Needed: 100,000 second-stage gears a year for a car servo. The gear sits above the motor, on a fixed 1.5 mm steel pin, and rests on a post. Height 0 is the post's top.

- Post: 3.4 mm across at the top. From -1.8 down it widens to a hood 6.8 mm across that houses the motor's pinion.
- Driven by: acetal pinion, 13 teeth, module 0.3, 20°, shift +0.4, 9.6 mm away, from -3.3 to -0.9. Below -3.3 its own wheel turns.
- Drives: brass wheel, 37 teeth, module 0.4, shift -0.4, thinned by 0.1 mm, on that same axis, from 2.1 to 5.3.
- Between those two, a 6.7 mm pinion turns on that axis.
- The roof is at 5.45. Walls leave a radius of 8.3 mm; below -3.1 a lip of the case leaves only 7.3 mm.
- Stall: 49 mN m at the output side; lasting load a third. About 670 rpm.
- Greased, reversing.

The drive comes in below the post's top and leaves above it, so the gear is built as a cup over the hood. The cup's inside radius is 3.7 mm, 0.3 mm clear of the hood, with a wall of 1.1 mm. A short hub inside it rests on the post.

Centres of 9.6 mm give 51 teeth at module 0.3 and 11 at module 0.4. At stall the small teeth carry 49 / 2.2 = 22 N, so the material is PA6-GF30, injection moulded. The brass wheel is thinned, so these teeth can be 0.04 mm thicker. Root stress is estimated at just under 60 MPa here and just under 70 MPa in the wheel's teeth, and needs a test.

The wheel is 1.7 mm thick, and its roots are 0.04 mm deeper because this pair meshes deeply. The bore is 1.54 mm and 5.3 mm long, which steadies the wheel below it. Three gates in sunk pockets fill the ring evenly, with the weld lines in the middle of teeth.

The model, in FreeCAD:

```python
"""Gear 2. Height 0 here is the wheel's underside, 2.9 mm below the post's top; GEAR_2_Z and HOOD_TOP count from the servo's base."""

import math
import FreeCAD as App
import Part
from FreeCAD import Vector

STEP_R = 0.2
ROOF = 1.1
INSIDE_R = 0.3
LEAD_IN = 0.2
HOOD_TOP = 27.7
SHIFT, PRESSURE_ANGLE, ROOT_FILLET = 0.4, 20, 0.35  # the fillet is a share of the module
WHEEL_2 = (0.3, 51, -0.3, 0.06)
ROOT_RELIEF = 0.04  # the second mesh reaches deeper than the others, so its two moulded gears have deeper roots
PINION_2 = (0.4, 11, SHIFT, -0.04)
GEAR_2_Z, WHEEL_2_H, CUP_R, CUP_TOP, GEAR_2_H, HUB_2_R = 24.8, 1.7, 3.7, 4.7, 8.2, 1.7
GATE_POCKET = (2, 0.4, 10)  # diameter, depth, draft: the gates' vestiges lie sunk in the undersides of the plastic wheels
GEAR_2_GATES = (5.3, 3, 180)
GEAR_2_PIN = (1.5, 8)
PLASTIC_GEAR_PLAY = 0.04

Z_AXIS = Vector(0, 0, 1)


def disc(z, r, height, draft):
    """A drafted disc that narrows away from height z, downwards if its height is negative."""
    top_r = r - abs(height) * math.tan(math.radians(draft))
    return Part.makeCone(r, top_r, abs(height), Vector(0, 0, z), Vector(0, 0, math.copysign(1, height)))


def tip_d(gear):
    module, count, shift, _ = gear
    return module * (count + 2 + 2 * shift)


def teeth(z, gear, thinner=0, deeper=0):
    """An involute spur gear with rounded roots, and one tooth on +x."""
    module, count, shift, thinning = gear
    alpha = math.radians(PRESSURE_ANGLE)
    pitch_r, tip_r = module * count / 2, tip_d(gear) / 2
    base_r, root_r = pitch_r * math.cos(alpha), tip_r - 2.25 * module - deeper
    involute = lambda a: math.tan(a) - a
    at_pitch = (module * (math.pi / 2 + 2 * shift * math.tan(alpha)) - thinning - thinner) / (2 * pitch_r)
    half = lambda r: at_pitch + involute(alpha) - involute(math.acos(min(base_r / r, 1)))
    polar = lambda r, a: Vector(r * math.cos(a), r * math.sin(a), z)
    fillet_r = ROOT_FILLET * module
    fillet_angle = math.asin(fillet_r / (root_r + fillet_r))
    neck_r = (root_r + fillet_r) * math.cos(fillet_angle)
    foot_r = base_r if base_r > neck_r + 0.1 * module else neck_r
    toe = half(foot_r) + fillet_angle
    flank = (foot_r, (foot_r + tip_r) / 2, tip_r)
    step = 2 * math.pi / count
    tooth = []
    for s in (-1, 1):
        tooth.append(Part.Arc(*(polar(r, s * half(r)) for r in flank)).toShape())
        neck, root = polar(neck_r, s * half(foot_r)), polar(root_r, s * toe)
        if foot_r > neck_r:
            tooth.append(Part.LineSegment(neck, polar(foot_r, s * half(foot_r))).toShape())
        centre = polar(root_r + fillet_r, s * toe)
        middle = centre + (neck + root - centre * 2).normalize() * fillet_r
        tooth.append(Part.Arc(neck, middle, root).toShape())
    tooth.append(Part.Arc(*(polar(tip_r, s * half(tip_r)) for s in (-1, 0, 1))).toShape())
    tooth.append(Part.Arc(polar(root_r, toe), polar(root_r, step / 2), polar(root_r, step - toe)).toShape())
    edges = [edge.rotated(Vector(), Z_AXIS, 360 * k / count) for k in range(count) for edge in tooth]
    return Part.Face(Part.Wire(Part.sortEdges(edges)[0]))


def plateau(r, height, draft):
    """A drafted step with a rounded outer edge."""
    step = disc(0, r, height, draft)
    return step.makeFillet(STEP_R, [e for e in step.Edges if abs(e.CenterOfMass.z - height) < 1e-6])


def bore(mouth, end, d, lead=LEAD_IN):
    """A hole from height mouth up to height end, with a lead-in at its mouth."""
    funnel = Part.makeCone(d / 2 + lead, d / 2, lead, Vector(0, 0, mouth))
    return funnel.fuse(Part.makeCylinder(d / 2, end - mouth - lead, Vector(0, 0, mouth + lead)))


def gate_pockets(radius, count, first):
    """A ring of pockets in the underside of a moulded wheel."""
    d, depth, draft = GATE_POCKET
    pocket = plateau(d / 2, depth, draft).translated(Vector(radius, 0, 0))
    return [pocket.rotated(Vector(), Z_AXIS, first + 360 * k / count) for k in range(count)]


seat = HOOD_TOP - GEAR_2_Z
gear = teeth(0, WHEEL_2, deeper=ROOT_RELIEF).extrude(Vector(0, 0, WHEEL_2_H))
# The tall hub is a cup that covers the hood
gear = gear.fuse(disc(WHEEL_2_H, CUP_R + ROOF, CUP_TOP - WHEEL_2_H, 1))
gear = gear.cut(disc(0, CUP_R, CUP_TOP - ROOF, 1))
gear = gear.fuse(disc(CUP_TOP - ROOF, HUB_2_R, seat - CUP_TOP + ROOF, 1)).removeSplitter()
rounds = [e for e in gear.Edges if e.isClosed()]
gear = gear.makeFillet(
    INSIDE_R,
    [e for e in rounds if any(abs(e.CenterOfMass.z - z) < 1e-6 for z in (WHEEL_2_H, CUP_TOP - ROOF, CUP_TOP))],
)
gear = gear.fuse(teeth(CUP_TOP, PINION_2).extrude(Vector(0, 0, GEAR_2_H - CUP_TOP))).removeSplitter()
gear = gear.cut(bore(seat, GEAR_2_H, GEAR_2_PIN[0] + PLASTIC_GEAR_PLAY))
for pocket in gate_pockets(*GEAR_2_GATES):
    gear = gear.cut(pocket)

result = gear.removeSplitter()
Part.show(result)
```
